- Carries three swinging razor blades under a robotic mower. 100,000 a year.
- Datum: the motor axis and the underside of the blades; heights upward, mm.
- Hub: 12 spigot; flange with its underside at 10.5; three M4 threads on radius 12.5 for pan head screws from below.
- Blades: 0.6 thick, 2.5 g, each on an M4 shoulder screw 54 from the axis; tips on an 80 radius, mass centred at 62.
- Guard above: ceiling at 15.5 from radius 44 to 83, and at 22 inside radius 32.
- 2,700 rpm either way, up to 0.13 N m; stones and roots; wet grass.
- Owners change blades often.

Each blade pulls outward with 0.0025 kg × 283² × 0.062 m = 12 N. That is modest, so a moulded disc will do, and knocks from stones decide the material: PA6-GF30, injection moulded.

The disc is 132 mm across and 3 mm thick, and leaves 14 mm of blade beyond its rim. Its middle is dished up by 6.3 mm to meet the hub. The three screw heads there end 4.4 mm above the blades' underside, so they don't drag through the grass.

Blade screws come out often, so plastic threads would wear. Bosses of 10.4 mm take threaded inserts, and their tops stay 4 mm below the guard. A 2 mm rib ties each boss to the raised middle. The 12.1 mm bore centres the disc on the hub.

The model, in FreeCAD:

```python
"""Blade disc."""

import math
import FreeCAD as App
import Part
from FreeCAD import Vector

PIVOT_R = 54
HUB_BOLTS = 12.5
Z_AXIS = Vector(0, 0, 1)


def polar(r, angle, z=0):
    return Vector(r * math.cos(math.radians(angle)), r * math.sin(math.radians(angle)), z)


def slope(degrees):
    return math.tan(math.radians(degrees))


def outline(points, radii):
    """A polygon (radius, z) with round corners, one radius for each."""
    corners, edges, ends = [Vector(x, 0, z) for x, z in points], [], []
    for k, p in enumerate(corners):
        a = (p - corners[k - 1]).normalize()
        b = (corners[(k + 1) % len(corners)] - p).normalize()
        half = a.getAngle(b) / 2
        reach = radii[k] * math.tan(half)
        middle = p + (b - a).normalize() * (radii[k] / math.cos(half) - radii[k])
        ends.append((p - a * reach, middle, p + b * reach))
    for k, (start, middle, end) in enumerate(ends):
        edges.append(Part.LineSegment(ends[k - 1][2], start).toShape())
        if radii[k]:
            edges.append(Part.Arc(start, middle, end).toShape())
    return Part.Wire(edges)


def prism(points, way):
    """A polygon drawn along a vector."""
    return Part.Face(Part.makePolygon([*points, points[0]])).extrude(way)


def post(at, d, z0, z1, draft):
    """A boss of diameter d at z0, narrowing toward z1 by its draft."""
    return Part.makeCone(d / 2, d / 2 - (z1 - z0) * slope(draft), z1 - z0, Vector(at.x, at.y, z0))


def around(solid, count, start=0):
    return [solid.rotated(Vector(0, 0, 0), Z_AXIS, start + 360 * k / count) for k in range(count)]


pivots = [polar(PIVOT_R, a) for a in (0, 120, 240)]

profile = outline(
    [(6.05, 7.5), (29, 7.5), (43, 1.2), (66, 1.2), (66, 4.2), (43.7, 4.2), (29.7, 10.5), (6.05, 10.5)],
    [0, 4, 4, 0, 1.5, 4, 4, 0],
)
disc = Part.Face(profile).revolve(Vector(0, 0, 0), Z_AXIS, 360)

# rib: its side view, narrowed upward by 1 degree on each side
side = prism([Vector(x, -1, z) for x, z in [(30, 9.5), (44, 3), (51, 3), (51, 9.5)]], Vector(0, 2, 0))
top = 1 - 8 * slope(1)
section = prism([Vector(20, y, z) for y, z in [(-1, 2), (1, 2), (top, 10), (-top, 10)]], Vector(40, 0, 0))
rib = side.common(section)

disc = disc.multiFuse([post(at, 10.4, 3, 11.5, 1) for at in pivots] + around(rib, 3)).removeSplitter()

holes = [Part.makeCylinder(2.5, 9.4, at) for at in pivots]
holes += [Part.makeCylinder(2.2, 6, polar(HUB_BOLTS, a, 6)) for a in (60, 180, 300)]
disc = disc.cut(holes).removeSplitter()

result = disc
Part.show(result)
```
